On a crawler's drive shaft, a plastic track wheel sits against a shoulder. Something must keep it there, using the outer bearing as its backstop.

Distances run outward along the shaft from the wheel hub's outer face:

- 0: hub face, acetal, 46 mm across, with a 20 mm bore chamfered to 21 mm and a 6 mm keyway. The hub stands 0.5 mm proud of the shaft's step.
- 0 to 12.5: bare shaft, 15.01 mm.
- 12.5: inner ring of the bearing, 19.2 mm outside. Its seal and outer ring must not be touched.
- Side push from the track in a turn: up to 200 N.
- The part turns with the shaft, and comes off by hand when the wheel is changed.
- Spray and grit. 400 a year.

The two ends want different diameters, so this is a flanged sleeve, 12.5 mm long, turned from 6061-T6 and anodised against the spray.

At the wheel, a flange of 28 mm, 4 mm thick, spreads the push over the soft hub. Outside the bore's chamfer and the keyway about 230 mm² bears, so 200 N gives 0.9 MPa, which acetal carries without creeping away.

At the bearing, the neck is 18.5 mm across. It bears on the 19.2 mm inner ring alone and can't rub on the seal.

The bore is 15.1 mm, 0.09 over the shaft, so the sleeve slides off by hand. All edges have 0.3 mm chamfers.

The part in OpenSCAD (millimetres):

```openscad
// Wheel sleeve. Holds the drive wheel against its shoulder from the outer bearing.
// z runs outward along the shaft from the crawler's middle; the hub's outer face is at z = 235.5.

$fn = 96;

TRACK_Y = 193.5;
HUB_OUT = 42;
PLATE_T = 5;
PLATE_Y = 250;
B6902 = [15, 28, 7, 19.2];

HUB_TO = TRACK_Y + HUB_OUT;
OUTER_Y = PLATE_Y + PLATE_T;

flange_r = 28 / 2;
flange_top = HUB_TO + 4;
sleeve_r = 18.5 / 2;
sleeve_top = OUTER_Y - B6902[2];
bore_r = (B6902[0] + 0.1) / 2;
edge = 0.3;

// Half section (radius, z) of a round piece.
module section() {
    polygon([
        // Outer profile, with each edge that stands out chamfered.
        [flange_r - edge, HUB_TO],
        [flange_r, HUB_TO + edge],
        [flange_r, flange_top - edge],
        [flange_r - edge, flange_top],
        [sleeve_r, flange_top],
        [sleeve_r, sleeve_top - edge],
        [sleeve_r - edge, sleeve_top],
        // Inner profile, with a lead-in at both mouths.
        [bore_r + edge, sleeve_top],
        [bore_r, sleeve_top - edge],
        [bore_r, HUB_TO + edge],
        [bore_r + edge, HUB_TO]
    ]);
}

rotate_extrude() section();
```
